A hoist's dry friction brake sits on the outside of a steel frame plate and has to be kept clear of chain oil and dust. Datums are the plate's outer face and the brake's axis. The plate is 149 mm wide and reaches 83 mm above and 81.5 mm below the axis. Under the cover are a ratchet of 36 mm radius and a pawl, whose 8 mm radius boss is 24 mm to the side and 40 mm above; its pin ends 18 mm from the plate. A hand wheel's 56 mm hub passes through, and the wheel's rim runs 23.5 mm from the plate, or 22 mm with worn linings. Three 10 mm studs, at 58 mm to either side and 57 mm up, and at 67 mm straight down, carry 14 mm hexagon nuts that clamp the cover. A second cover is screwed to the outer ends of these nuts, and its rim stops 0.5 mm short of the first cover's edge. Yearly number: 2,000.

The cover carries no working load, so thin sheet is enough: 1.5 mm DC01, drawn in one shallow cup, with a flat flange that follows the plate's outline. The flange gives the nuts a level seat, and the second cover's rim an even 0.5 mm gap.

The cup is 106 mm across and centred 8 mm above the axis, because the pawl sits on top. That encloses the pawl's boss and still leaves flat flange round the lower stud. At 21 mm high it clears the pawl pin by 1.5 mm inside, and the rim by 1 mm when the linings are worn.

Walls that lean 1.5 degrees, and outside radii of 4.5 and 5 mm, let the sheet draw without tearing. The 60 mm opening leaves 2 mm round the hub. The stud holes are 10.4 mm, since nothing here needs exact location. Powder coat is masked where the nuts clamp, so the joint doesn't loosen as paint settles.

The model, in CadQuery:

```python
"""Brake cover."""

import math
import cadquery as cq

SHEET_T = 1.5
SCREW_HOLES = {6: 6.2, 8: 8.4, 10: 10.4}
FRAME_X, FRAME_TOP, CROWN_R, CORNER_R, TIP_R, TIP_SLOPE = 74.5, 83, 230, 18, 14.5, 42
STAYS = [(-58, 57), (58, 57), (0, -67)]
DOME = (144, 98, 37.5)
DRAFT = 1.5
BRAKE_CUP, BRAKE_CUP_UP, BRAKE_CUP_H, BRAKE_CUP_HOLE = 106, 8, 21, 60


def frame_outline(height):
    """The hoist's shield shape."""
    tip = STAYS[2][1] - TIP_R / math.cos(math.radians(TIP_SLOPE))
    side = tip + FRAME_X * math.tan(math.radians(TIP_SLOPE))
    shoulder = FRAME_TOP - CROWN_R + math.sqrt(CROWN_R**2 - FRAME_X**2)
    flange = FRAME_X - DOME[0] / 2
    outline = (
        cq.Workplane("XY")
        .moveTo(-FRAME_X, shoulder)
        .lineTo(-FRAME_X, side)
        .lineTo(0, tip)
        .lineTo(FRAME_X, side)
        .lineTo(FRAME_X, shoulder)
        .threePointArc((0, FRAME_TOP), (-FRAME_X, shoulder))
        .close()
        .extrude(height)
    )
    for y, r in ((tip, TIP_R), (side, 28), (shoulder, CORNER_R)):
        outline = outline.edges("|Z").filter(lambda e: abs(e.Center().y - y) < 0.01).fillet(r)
    waist = (
        cq.Workplane("XY")
        .rect(2 * FRAME_X, DOME[1] + 2 * flange)
        .extrude(height)
        .edges("|Z")
        .fillet(DOME[2] + flange)
    )
    return (
        outline.union(waist)
        .edges("|Z")
        .filter(lambda e: 30 < abs(e.Center().x) < 45 and e.Center().y < 0)
        .fillet(8)
    )


def brake_cover_form(inset):
    base = (
        cq.Workplane("XY", origin=(0, 0, SHEET_T - inset))
        .box(300, 300, 20, centered=(True, True, False))
        .translate((0, 0, -20))
    )
    cup = (
        cq.Workplane("XY", origin=(0, BRAKE_CUP_UP, SHEET_T - inset))
        .circle(BRAKE_CUP / 2 - inset)
        .extrude(BRAKE_CUP_H - SHEET_T, taper=DRAFT)
    )
    form = base.union(cup)
    form = form.edges("%CIRCLE").edges("<Z").fillet(4.5 + inset)
    return form.faces(">Z").edges().fillet(5 - inset)


holes = (
    cq.Workplane("XY")
    .circle(BRAKE_CUP_HOLE / 2)
    .pushPoints(STAYS)
    .circle(SCREW_HOLES[10] / 2)
    .extrude(BRAKE_CUP_H)
)

cover = (
    brake_cover_form(0)
    .cut(brake_cover_form(SHEET_T))
    .intersect(frame_outline(BRAKE_CUP_H))
    .cut(holes)
)

result = cover
```
